- Job: closes the wheel opening in a patrol robot's left side panel, keeps hands and clothing off the wheel, and comes off for a wheel change.
- Datum: the wheel axle, 180 mm above the floor, and the panel's flat land round the opening, from 206 to 231 mm radius.
- Five M4 threads in that land, at 215 mm radius and -19, 48, 63, 129 and 199 degrees, counted from the front and upward.
- The tyre, 360 mm in diameter, stands 9 mm proud of the land. It rises 23 and drops 24 mm.
- Stay within 70 mm of the land, and at least 65 mm above the floor.
- Kicks, kerbs, sun and rain.
- 200 a year.

A dish is the natural shape: a flat rim on the panel's land, then a raised face clear of the tyre. The rim is 228 mm in radius. The face stands 22 mm above it, so its inside passes the tyre by 13 mm. Flanks that lean 18 degrees let the piece leave its mould.

I form it from ASA, which stands sunlight, with 3.5 mm of wall. For 200 pieces a year a forming tool is affordable and an injection mould of this size is not. A central boss 4 mm high and a shallow band stiffen the large flat face.

The five screws sit in scallops in the flank, so their heads lie on the flat rim, with 4.5 mm holes. The bottom is cut off straight, 74 mm above the floor, which leaves the tyre free to drop and keeps the edge above low kerbs. The router trims it, and a jig places the holes.

The part in build123d (millimetres):

```python
"""Left wheel cover. x points to the rear, y to the robot's right and z up. The origin is on the floor under the axle, in the robot's middle plane; the panel's land lies at y = -329."""

from functools import cache
from math import cos, radians, sin, tan
from build123d import *

AXLE_Z = 180
SKIN = 3.5  # wall after forming
HOOP_Y = 322
PANEL_Y = HOOP_Y + SKIN
COVER_R, COVER_RIM_R, COVER_RISE, COVER_BOSS_R, COVER_CUT_Z = 228, 221, 22, 82, 74
COVER_SCREW_R, COVER_SCREW_ANGLES = 215, (-19, 48, 63, 129, 199)
SIDE = Plane.XZ  # sketches of the left side: x to the rear, y up, extruded outward


def on_arch(radius, angle):
    """x and z of a point on an arch."""
    return -radius * cos(radians(angle)), AXLE_Z + radius * sin(radians(angle))


def span(x, y, z):
    """A block between two values on each axis."""
    return Solid.make_box(x[1] - x[0], y[1] - y[0], z[1] - z[0], Plane((x[0], y[0], z[0])))


def outline(*points):
    """A face within points (x, y). A third number rounds that corner, or chamfers it if negative."""
    with BuildSketch(mode=Mode.PRIVATE) as s:
        spots = [p[:2] for p in points]
        clockwise = sum(a[0] * b[1] - a[1] * b[0] for a, b in zip(spots, spots[1:] + spots[:1])) < 0
        Polygon(*(spots[::-1] if clockwise else spots), align=None)
        for x, y, size in (p for p in points if len(p) > 2 and p[2]):
            (fillet if size > 0 else chamfer)(s.vertices().sort_by_distance((x, y, 0))[0], abs(size))
    return s.sketch


def inset(face, by):
    """The face made smaller all round."""
    return Face(face.faces()[0].outer_wire().offset_2d(-by, Kind.INTERSECTION)) if by else face.faces()[0]


def emboss(face, plane, rise, wall=0):
    """A raised field with 45 degree flanks and a rounded edge on a formed sheet; with wall, the room under it."""
    with BuildPart() as p:
        loft([plane.offset(h - wall) * inset(face, h + wall * tan(radians(22.5))) for h in (0, rise)], ruled=True)
        if rise >= 3:
            fillet(p.faces().sort_by(Axis(plane.origin, plane.z_dir))[-1].edges(), 7 - wall)
    return p.part


COVER_SCREWS = [on_arch(COVER_SCREW_R, a) for a in COVER_SCREW_ANGLES]


def rounded(face, radius):
    """The face with all its corners rounded."""
    wire = face.faces()[0].outer_wire()
    return Face(wire.offset_2d(-radius, Kind.INTERSECTION).offset_2d(radius, Kind.ARC))


COVER_Y = PANEL_Y + 2 * SKIN


@cache
def cover_form(wall=0):
    face = SIDE.offset(COVER_Y + COVER_RISE)
    with BuildSketch() as foot:
        with Locations((0, AXLE_Z)):
            Circle(COVER_RIM_R)
        with Locations(*COVER_SCREWS):
            Circle(7.5, mode=Mode.SUBTRACT)
    with BuildPart() as dish:
        rim, lean = rounded(foot.sketch, 13), tan(radians(18))
        loft([SIDE.offset(COVER_Y + h - wall) * inset(rim, h * lean + wall * tan(radians(36))) for h in (0, COVER_RISE)], ruled=True)
        fillet(dish.edges().group_by(Axis.Y)[0], 4.5 - wall)
    with BuildSketch() as band:
        with Locations((0, AXLE_Z)):
            Circle(COVER_RIM_R - 34)
        add(outline((-220, 194), (-50, 190), (0, 118), (220, 118), (220, 280), (60, 246), (-40, 228), (-220, 234)), mode=Mode.INTERSECT)
    with BuildPart() as p:
        add(span((-270, 270), (wall - COVER_Y, 20 - COVER_Y), (-90, 450)))
        add(dish.part)
        add(emboss(band.sketch, face, 1.5, wall))
        add(emboss(Face(Wire.make_circle(COVER_BOSS_R + 2, Plane((0, AXLE_Z, 0)))), face, 4, wall))
    return p.part


with BuildPart() as p:
    with BuildSketch(SIDE.offset(PANEL_Y)):
        with Locations((0, AXLE_Z)):
            Circle(COVER_R)
        with Locations((0, COVER_CUT_Z)):
            Rectangle(500, 200, align=(Align.CENTER, Align.MAX), mode=Mode.SUBTRACT)
        with Locations(*COVER_SCREWS):
            Circle(4.5 / 2, mode=Mode.SUBTRACT)
    extrude(amount=50)
    add(cover_form(), mode=Mode.INTERSECT)
    add(cover_form(SKIN), mode=Mode.SUBTRACT)

result = p.part
```
